This plate is the base of a linear motor's magnet track. It carries the magnets, closes their flux and bolts to a machine bed. Datum: the track's centreline (x) and the joint with the previous track (y).
- 32 magnets, 47 across x 13 along x 4.5 high, centred at y = 8, 24, 40 and so on, with alternating poles, about 0.9 T at their faces. They are glued on and must be easy to place.
- Bed: M6 threads at x = ±32.5, y = 32 to 480 in steps of 64; two 5 mm dowels at x = −32.5, y = 64 and 448, standing up 4.
- The next track's joint is at y = 512. Tracks must not push each other off their dowels.
- A resin strip 50 wide covers the magnets.
- The motor's moving part, 84 wide, passes 6.3 above the magnets' seat.
- Loads: 600 N along the track; 150 N upward on each of ten magnets.
- 2,000 a year.

The plate has to carry flux, so it is mild steel: sawn from flat bar, milled on both faces and ground on the bed side. Half a magnet's flux through 8.5 mm gives 0.9 x 6.5 / 8.5 = 0.7 T, well below saturation. The screws ask for more thickness than the flux does. An M6 socket head is 6 high and on the plate's face would clear the moving part by only 0.3, so the bores are 6.5 deep and leave a floor of 2.

At 80 wide, the 11 mm bores keep 2 mm to the edge and 2 mm to the resin strip. The length of 511.7 leaves 0.3 between neighbours.

Ribs 2.8 wide and 0.5 high, milled in the 3 mm spaces between magnets, place the blocks within 0.1 a side; the first and last have a rib on one side only. The two dowel holes, 5.1 across and 5 deep, lie under one ledge only. A plate turned end for end, which would reverse the poles, doesn't seat.

The model, in CadQuery:

```python
"""Back iron."""

import math
import cadquery as cq

DRILL_POINT = 140
LEAD_IN = 0.3  # chamfer at the mouths of holes
POLE_PITCH = 16
POLES = 32
TRACK_L = POLES * POLE_PITCH
END_PLAY = 0.15  # both ends stand back from the pitch of the tracks, so that these lie end to end on their dowels
IRON_L = TRACK_L - 2 * END_PLAY
TRACK_W, IRON_T = 80, 8.5
MAGNET_L = 47
RIB_W, RIB_H = 2.8, 0.5  # ribs that space the magnets
BED_ROWS, BED_PITCH = 65, 64
BED_BORE = 11
BED_HOLE, BED_BORE_DEPTH = 6.6, 6.5  # for ISO 4762 M6 screws
BED_HOLES = [(side * BED_ROWS / 2, (k + 0.5) * BED_PITCH) for side in (-1, 1) for k in range(TRACK_L // BED_PITCH)]
DOWEL_HOLE, DOWEL_DEPTH = 5.1, 5  # they slip over the bed's two ISO 8734 dowels of 5
DOWELS = [(-BED_ROWS / 2, y) for y in (BED_PITCH, TRACK_L - BED_PITCH)]  # under one ledge only: a track turned end for end, with its poles reversed, doesn't seat
RIB_Y = [k * POLE_PITCH for k in range(1, POLES)]


def slope(degrees):
    return math.tan(math.radians(degrees))


r = DOWEL_HOLE / 2
dowel_hole = (
    cq.Workplane("XZ")
    .polyline([(0, 0), (r + LEAD_IN, 0), (r, LEAD_IN), (r, DOWEL_DEPTH), (0, DOWEL_DEPTH + r / slope(DRILL_POINT / 2))])
    .close()
    .revolve(360, (0, 0), (0, 1))
)
iron = (
    cq.Workplane("XY")
    .center(0, TRACK_L / 2)
    .box(TRACK_W, IRON_L, IRON_T, centered=(True, True, False))
    .copyWorkplane(cq.Workplane("XY", origin=(0, 0, IRON_T)))
    .pushPoints([(0, y) for y in RIB_Y])
    .rect(MAGNET_L, RIB_W)
    .extrude(RIB_H)
    .copyWorkplane(cq.Workplane("XY", origin=(0, 0, IRON_T)))
    .pushPoints(BED_HOLES)
    .cboreHole(BED_HOLE, BED_BORE, BED_BORE_DEPTH)
)
for x, y in DOWELS:
    iron = iron.cut(dowel_hole.translate((x, y, 0)))

result = iron
```
